A hollow socket pedestal stands on a motor's flat top, and water from a hose must not get in between.

Origin at the socket's axis, x toward the shaft end:
- the pedestal's foot covers x = -32 to 46 and y = ±42;
- its hollow covers x = -28.6 to 42.1 and y = ±28.1 at the foot's face, and x = -28.5 to 41 and y = ±28 at 3 mm up, and must stay open for leads;
- M5 screws stand at x = -21.5 and 35.5, y = ±36.5;
- on each screw a steel washer, 10 mm across and 1 mm thick, lies in a spot face in the motor's top, 11 mm across and 0.2 mm deep; it touches bare metal above and below to earth the pedestal, and sets the gap between the faces at 0.8 mm;
- the washers must stay in place while the pedestal is lowered.

The top gets to about 100 °C. 2,000 a year.

The gap is set by the washers, so the seal only has to be thicker than 0.8 mm. Nitrile sheet of 1 mm is squeezed by a fifth, whatever the screws' torque. It is flat, so a steel-rule die cuts it in one go.

The outline follows the foot and the window follows the hollow as it is 3 mm up, so the foot presses on the widest strip that the joint allows: 3.4 mm behind, 3.9 mm in front. In front a further 1.1 mm of rubber lies free under the hollow, where the wall above it leans in as far.

Round each screw the washer needs metal on both sides, so the rubber has a 10 mm eye there. The eye opens to the long edge through a 7 mm mouth, narrower than the washer, so the rubber holds the washer during assembly. Inside the eye rubber still runs unbroken between washer and hollow. Over the rim of the spot face it isn't squeezed, which leaves a strip of 36.5 - 5.5 - 28.1 = 2.9 mm that does the sealing; the screws stay on the wet side.

Nitrile at 100 °C is near its limit, so the gasket is renewed whenever the pedestal comes off.

The part in build123d (millimetres):

```python
"""Pedestal gasket."""

from build123d import *

GASKET_T = 1
FOOT_REAR = -32
FOOT_FRONT = 46
FOOT_W = 84
FOOT_SCREW_X = (-21.5, 35.5)
FOOT_SCREW_Y = 36.5
FOOT_WASHER = (10, 5.3, 1)  # four of them, clamped between bare spot faces and the bare foot, set the gasket's squeeze and earth the pedestal
PEDESTAL_WALL = 3
PEDESTAL_BASE = (-31.5, 44, 62)
FOOT_SCREWS = [(x, side * FOOT_SCREW_Y) for x in FOOT_SCREW_X for side in (1, -1)]


def foot_outline():
    with BuildSketch() as outline:
        with Locations(((FOOT_REAR + FOOT_FRONT) / 2, 0)):
            RectangleRounded(FOOT_FRONT - FOOT_REAR, FOOT_W, 2)
    return outline.sketch


GASKET_WINDOW = (PEDESTAL_BASE[0] + PEDESTAL_WALL, PEDESTAL_BASE[1] - PEDESTAL_WALL, PEDESTAL_BASE[2] - 2 * PEDESTAL_WALL)

rear, front, width = GASKET_WINDOW
with BuildPart() as gasket:
    with BuildSketch():
        add(foot_outline())
        with Locations(((rear + front) / 2, 0)):
            RectangleRounded(front - rear, width, 2, mode=Mode.SUBTRACT)
        with Locations(FOOT_SCREWS):  # an open eye grips each washer
            Circle(FOOT_WASHER[0] / 2, mode=Mode.SUBTRACT)
        with Locations([(x, y * FOOT_W / 2 / FOOT_SCREW_Y) for x, y in FOOT_SCREWS]):
            Rectangle(0.7 * FOOT_WASHER[0], FOOT_WASHER[0], mode=Mode.SUBTRACT)
    extrude(amount=GASKET_T)

result = gasket.part
```
